- Fixed body of a robot's wheel module: guides the sprung steering unit and joins it to the frame.
- Datum: steering axis, lower ends of the guide bushes; frame toward −x.
- Guide bushes Ø12 × 15 at (0, ±52), in pairs 78 over their ends. The steering unit, Ø82, slides between them.
- Springs Ø15 on R52 at 70° and 250° push up at z 25.
- On top, z 78: lidar posts M5 on R52 at 30°, 150°, 210°, 330°; damper M10 × 1 at (52, 0). Cables rise at x −54.
- Frame face at x −111: four M8 on 60 × 60 about z 39, dowels Ø6 at (y 30, z 24) and (y −30, z 54), plug 53 × 12.5 in the middle.
- Covers: M3 from below at (−98, ±12); room R65 round the column, 123 wide at the arm.
- Load on the steering axis: 500 N sideways, 159 below the datum, with 184 N upward. 80 a year.

The 500 N acts 198 mm below the middle of the frame face and makes 99 N m there; the 184 N, 111 mm out, adds 20 N m. Over bolts 60 mm apart that is about 1 kN on each of two M8, plus 125 N of direct pull. The arm's end wall is 23 mm thick to give them 15 mm of thread and still hold the plug in a recess.

Column and arm are one block of 6061, because a joint between them would have to carry the same moment. It is milled in three set-ups. Both guide bores are reamed right through in the first, so the two bushes of a rod line up and the two rods stay parallel.

A pocket 64 mm deep from below hollows the part and leaves a 14 mm deck, a 5.5 mm column wall and 7 mm arm sides. Two solid lands remain round bushes and springs. The pocket's outer corners have 8.5 mm radii for a stout cutter. The centre is bored 84 mm, 1 mm clear of the steering unit, and a 32 × 16 mm slot in the deck passes the cables.

The model, in FreeCAD:

```python
"""Column housing."""

import FreeCAD as App
import Part
from FreeCAD import Vector
from math import cos, hypot, radians, sin, tan

STEER_Z = 195
FLANGE_H = 20
NECK_D = 82
GUIDE_R = 52
BUSH = (10.02, 12, 15)
SPRING_D = 15
SPRING_FITTED = 48
SPRING_SEAT = 2
HOUSING_Z, HOUSING_H, HOUSING_R, HOUSING_WALL, HOUSING_DECK = 236, 78, 63.5, 5.5, 14
ARM_L, ARM_CORE_W, ARM_END_WALL, MODULE_PITCH, MODULE_DOWEL = 111, 84, 23, 60, 15
DSUB_PITCH = 47
DSUB_HOLE = (41, 12)
DSUB_ROOM = (58, 18)
DSUB_GAP = 8
SEAT_POST_R = 52
PITCH = {3: 0.5, 4: 0.7, 5: 0.8, 6: 1, 8: 1.25}


def polar(radius, *angles):
    return [(radius * cos(radians(a)), radius * sin(radians(a))) for a in angles]


def corners_of(width, depth, centre=(0, 0)):
    return [(centre[0] + i * width / 2, centre[1] + j * depth / 2) for i, j in ((-1, -1), (1, -1), (1, 1), (-1, 1))]


def above(z, points):
    return [App.Placement(Vector(x, y, z), App.Rotation()) for x, y in points]


def below(z, points):
    return [App.Placement(Vector(x, y, z), App.Rotation(Vector(1, 0, 0), 180)) for x, y in points]


def within(frame, places):
    return [frame * place for place in places]


def outline(points):
    return Part.Face(Part.makePolygon([Vector(*p) for p in [*points, points[0]]]))


def upright_edges(shape):
    return [e for e in shape.Edges if e.BoundBox.ZLength > 1]


def bore(places, d, depth, through=False, pitch=0, flat=False, sink=0):
    """Holes of one kind. Each place is a mouth, its Z out of the metal; depth counts the full diameter or thread."""
    r = d / 2
    line = [(sink / 2, 0), (r, r - sink / 2)] if sink else [(r, 0)]
    line.append((r, -depth))
    if through or flat:
        line.append((0, -depth))
    else:
        core = round(d - (pitch or 0.2), 1) / 2
        drill_depth = depth + (3 * pitch or 1)
        line += [(core, -depth), (core, -drill_depth), (0, -drill_depth - core / tan(radians(59)))]
    profile = outline([(x, 0, z) for x, z in [(0, 0), *line]])
    tool = profile.revolve(Vector(0, 0, 0), Vector(0, 0, 1), 360)
    return [tool.transformed(place.toMatrix()) for place in places]


def tapped(places, d, depth, through=False, pitch=0):
    return bore(places, d, depth, through, pitch or PITCH[d])


def reamed(places, d, depth, through=False):
    return bore(places, d, depth, through, sink=d + 0.6)


def counterbore(places, d, depth):
    return bore(places, d, depth, flat=True)


def across(width):
    return -width / 2, width / 2


RODS, SPRINGS, DAMPER = polar(GUIDE_R, 90, 270), polar(GUIDE_R, 70, 250), polar(GUIDE_R, 0)
SEAT_POSTS = polar(SEAT_POST_R, 30, 150, 210, 330)
ARM_COVER_BOLTS = [(13 - ARM_L, y) for y in across(24)]
MODULE_BOLTS = corners_of(MODULE_PITCH, MODULE_PITCH, (0, HOUSING_H / 2))
MODULE_DOWELS = [(side * MODULE_PITCH / 2, HOUSING_H / 2 + side * MODULE_DOWEL) for side in (-1, 1)]
DSUB_BOLTS = [(x, HOUSING_H / 2) for x in across(DSUB_PITCH)]
SPRING_Z = STEER_Z + FLANGE_H - SPRING_SEAT
HOUSING_POCKET, HOUSING_BORE = HOUSING_H - HOUSING_DECK, NECK_D + 2
HOUSING_LOW_HOLES = [*reamed(below(0, RODS), BUSH[1], HOUSING_H, True),
                     *counterbore(below(0, SPRINGS), SPRING_D + 1, SPRING_Z + SPRING_FITTED - HOUSING_Z),
                     *tapped(below(0, ARM_COVER_BOLTS), 3, 10)]
HOUSING_TOP_HOLES = [*tapped(above(HOUSING_H, SEAT_POSTS), 5, 9),
                     *tapped(above(HOUSING_H, DAMPER), 10, HOUSING_DECK, True, pitch=1)]
HOUSING_END = App.Placement(Vector(-ARM_L, 0, 0),
                            App.Rotation(Vector(0, -1, 0), Vector(0, 0, 1), Vector(-1, 0, 0), "ZXY"))
HOUSING_END_HOLES = [*tapped(within(HOUSING_END, above(0, MODULE_BOLTS)), 8, 15),
                     *reamed(within(HOUSING_END, above(0, MODULE_DOWELS)), 6, 8),
                     *tapped(within(HOUSING_END, above(-DSUB_GAP, DSUB_BOLTS)), 3, 7)]


def dsub_slot(size, depth):
    width, height = size
    slot = Part.makeBox(depth, width, height, Vector(-ARM_L, -width / 2, (HOUSING_H - height) / 2))
    return slot.makeFillet(4.5, [e for e in slot.Edges if e.BoundBox.XLength > 1])


def housing_body():
    column = Part.makeCylinder(HOUSING_R, HOUSING_H)
    arm = Part.makeBox(ARM_L, ARM_CORE_W, HOUSING_H, Vector(-ARM_L, -ARM_CORE_W / 2, 0))
    body = column.fuse(arm).removeSplitter()
    return body.makeFillet(15, [e for e in upright_edges(body) if -ARM_L + 1 < e.CenterOfMass.x < -1])


def housing_pocket():
    """Hollows column and arm from below, round two lands that hold the bushes and springs."""
    length, width = ARM_L - ARM_END_WALL, ARM_CORE_W - 14
    pocket = Part.makeCylinder(HOUSING_R - HOUSING_WALL, HOUSING_POCKET)
    pocket = pocket.fuse(Part.makeBox(length, width, HOUSING_POCKET, Vector(-length, -width / 2, 0))).removeSplitter()
    core = Part.makeCylinder(HOUSING_BORE / 2, HOUSING_POCKET)
    for start in (53, 233):
        sector = outline([(0, 0), *polar(2 * HOUSING_R, start, start + 53)])
        land = sector.extrude(Vector(0, 0, HOUSING_POCKET)).cut(core)
        pocket = pocket.cut(land)
    pocket = pocket.removeSplitter()
    corners = []
    for e in upright_edges(pocket):
        c = e.CenterOfMass
        if abs(c.y) > 40 and hypot(c.x, c.y) > 50 or c.x < -HOUSING_R:
            corners.append(e)
    return pocket.makeFillet(8.5, corners)


def housing_wire_way():
    x, r, z = -GUIDE_R - 2, 16 / 2, HOUSING_POCKET
    y = 32 / 2 - r
    a, b = Vector(x + r, -y, z), Vector(x + r, y, z)
    c, d = Vector(x - r, y, z), Vector(x - r, -y, z)
    slot = Part.Wire([
        Part.LineSegment(a, b).toShape(),
        Part.Arc(b, Vector(x, y + r, z), c).toShape(),
        Part.LineSegment(c, d).toShape(),
        Part.Arc(d, Vector(x, -y - r, z), a).toShape(),
    ])
    return Part.Face(slot).extrude(Vector(0, 0, HOUSING_DECK))


housing = housing_body()
housing = housing.cut(housing_pocket())
housing = housing.cut(Part.makeCylinder(HOUSING_BORE / 2, HOUSING_H))
housing = housing.cut(housing_wire_way())
housing = housing.cut(dsub_slot(DSUB_ROOM, DSUB_GAP))
housing = housing.cut(dsub_slot(DSUB_HOLE, ARM_END_WALL))
for hole in HOUSING_LOW_HOLES + HOUSING_TOP_HOLES + HOUSING_END_HOLES:
    housing = housing.cut(hole)

result = housing.removeSplitter()
Part.show(result)
```
